A telescopic camera column stands on this plate, and the plate is bolted flat on a dolly's deck. Datum: column axis, x right, y rear, in mm.

The column's tube is 203.2 × 228.6 outside. A 25.4 mm square bar along each side brings five M8 screws down from above, at x ±114.3 and y −80 to 80 in steps of 40. Four M10 bolts come up through the deck at (±65, ±85). Before the dolly tips, the column puts 1.1 kN m on them.

Inside the tube, two sheave stands are screwed on from below, M6, at x −50.4 and 8.4, y 45.3 and 79.3. Their rope pulls them up with 5.4 kN at worst, up to two thirds of it on one stand. A drum guard takes M5 screws from above at (−56, −48.1) and (50, −48.1).

Hands touch the edges, and the plate is too large for the shop's deburring drum. Ten a year.

Everything here is a flat plate with holes, so it is laser-cut from 12.7 mm 6061, then drilled, tapped and hard anodised.

The thickness comes from the threads. Across the 130 mm bolt spacing, 1.1 kN m puts 1.1 / 0.13 / 2 = 4.2 kN on each M10, and 12.7 mm gives it 1.27 diameters of aluminium thread. The M8 and M5 threads go right through too, so no loose nut is needed under the plate.

The stand screws are the exception. They come from below, and the underside must lie flat on the deck, so their heads are countersunk. With two thirds of the pull on one stand, each of its two screws carries 5.4 × 2/3 / 2 = 1.8 kN.

At 270 × 234 mm the plate reaches 8 mm beyond the side bars and just past the tube in front and behind. Its outline has 4 mm corners and a 0.3 mm chamfer on both faces for the hands.

The model, in build123d:

```python
"""Base plate."""

from collections import namedtuple
from math import cos, radians, sin, tan
from build123d import *

TUBE_W = [203.2, 152.4, 120.65, 88.9, 63.5]
TUBE_D = [228.6, 177.8, 139.7, 101.6, 63.5]  # depths
WALL = 5
BASE_W, BASE_D, BASE_T, BASE_BOLT = 270, 234, 12.7, (65, 85)
BAR_W = 25.4
BAR_PITCH = 40
ROPE_OFF_WALL = [11, 7, 7, 7]
Sheave = namedtuple("Sheave", "r outside rope bearing width flare")  # flare: degrees, of each flank of the groove
MAIN = Sheave(36, 80, 4, 6005, 12, 20)
DRUM_X0 = -50
DRUM_X1 = 44
DRUM_Z = 290
DRUM_ROPE_R = 50.2
GROOVE_PITCH = 5
GROOVE_X = -14.3
DRUM_Y = -(TUBE_D[0] / 2 - WALL - ROPE_OFF_WALL[0]) + DRUM_ROPE_R
ROPE_WINDS = {"front": (2700, 3600), "rear": (15, 915), "return": (-360, -2160)}  # degrees along the groove: off, end
CRADLE_FOOT = (40, 6, 12)
CRADLE_SCREWS = (DRUM_X0 - CRADLE_FOOT[2] / 2, DRUM_X1 + CRADLE_FOOT[2] / 2)
DEFLECTOR_Z = 214
STAND_X = (-44, 2)
STAND_T = 12.7
STAND_SCREWS = (-17, 17)
UP, DOWN, LEFT, RIGHT, FRONT, BACK = (Vector(v) for v in [(0, 0, 1), (0, 0, -1), (-1, 0, 0), (1, 0, 0), (0, -1, 0), (0, 1, 0)])
PITCH = {3: 0.5, 4: 0.7, 5: 0.8, 6: 1, 8: 1.25, 10: 1.5, 12: 1.75, 16: 2}
CLEARANCE = {3: 3.4, 4: 4.5, 5: 5.5, 6: 6.6, 8: 9, 10: 11, 12: 13}
EDGE_BREAK = 0.3  # on cut edges that a hand meets, where a piece is too large to tumble
Drilling = namedtuple("Drilling", "at along d depth blind tap pitch thread sink counterbore ream")
drilled = []


def drill(points, along, d, depth, blind=False, tap=0, pitch=0, thread=0, sink=0, counterbore=None, ream=False):
    """Holes that start at points and run along a direction; a blind one ends in the drill's point."""
    side = [(d / 2, depth), (0, depth + d / 2 / tan(radians(59)) * blind)]
    if tap:
        side = [(tap / 2, 0), (tap / 2, thread)] + ([(d / 2, thread)] + side if blind else [(0, thread)])
    elif sink:
        side = [(sink / 2, 0), (d / 2, (sink - d) / 2)] + side
    elif counterbore:
        side = [(counterbore[0] / 2, 0), (counterbore[0] / 2, counterbore[1]), (d / 2, counterbore[1])] + side
    else:
        side = [(d / 2, 0)] + side
    cutter = Solid.revolve(Face(Wire.make_polygon([(r, 0, z) for r, z in [(0, 0)] + side])), 360, Axis.Z)
    add([facing(p, along) * cutter for p in points], mode=Mode.SUBTRACT)
    drilled.extend(Drilling(Vector(p), Vector(along), d, depth, blind, tap, pitch, thread, sink, counterbore, ream) for p in points)


def tap(points, along, m, depth, blind=False, pitch=None):
    pitch = pitch or PITCH[m]
    drill(points, along, round(m - pitch + 0.01, 1), depth + 3 * pitch * blind, blind, m, pitch, depth)


def countersink(points, along, m, depth, sunk=0):
    """For an ISO 10642 head, flush or sunk below the face."""
    drill(points, along, CLEARANCE[m], depth, sink=round(2.24 * m + 2 * sunk, 2))


def facing(point, direction, across=None):
    """A place at point with its z along direction."""
    return Plane(origin=point, x_dir=across, z_dir=direction).location


def polar(radius, angle):
    return radius * cos(radians(angle)), radius * sin(radians(angle))


def slab(w, d, z0, z1, radius=0, at=(0, 0), mode=Mode.ADD):
    """A rectangle, with round corners if need be, from z0 to z1."""
    with BuildSketch(Plane.XY.offset(z0)) as outline:
        with Locations(at):
            RectangleRounded(w, d, radius) if radius else Rectangle(w, d)
    extrude(outline.sketch, z1 - z0, mode=mode)


def break_edges(part):
    """Round the outline of a plate, on both sides."""
    faces = part.faces().sort_by(Axis.Z)
    chamfer(faces[0].outer_wire().edges() + faces[-1].outer_wire().edges(), EDGE_BREAK)


def rope_y(k):
    return TUBE_D[k] / 2 - WALL - ROPE_OFF_WALL[k]


def groove_point(angle, radius=DRUM_ROPE_R):
    y, z = polar(radius, angle)
    return Vector(GROOVE_X + GROOVE_PITCH * angle / 360, DRUM_Y + y, DRUM_Z + z)


SIDE_X = TUBE_W[0] / 2
DEFLECTOR_AT = Vector(groove_point(ROPE_WINDS["rear"][0]).X, rope_y(0) - MAIN.r, DEFLECTOR_Z)
STANDS = [(x + s * STAND_T / 2, DEFLECTOR_AT.Y) for s, x in zip((-1, 1), STAND_X)]
BAR_TOP_SCREWS = [BAR_PITCH * i for i in range(-2, 3)]

with BuildPart() as base:
    slab(BASE_W, BASE_D, 0, BASE_T, 4)
    break_edges(base)
    tap([(s * (SIDE_X + BAR_W / 2), y, BASE_T) for s in (-1, 1) for y in BAR_TOP_SCREWS], DOWN, 8, BASE_T)
    tap([(i * BASE_BOLT[0], j * BASE_BOLT[1], BASE_T) for i in (-1, 1) for j in (-1, 1)], DOWN, 10, BASE_T)
    countersink([(x, y + dy, 0) for x, y in STANDS for dy in STAND_SCREWS], UP, 6, BASE_T)
    tap([(x, DRUM_Y, BASE_T) for x in CRADLE_SCREWS], DOWN, 5, BASE_T)

result = base.part
```
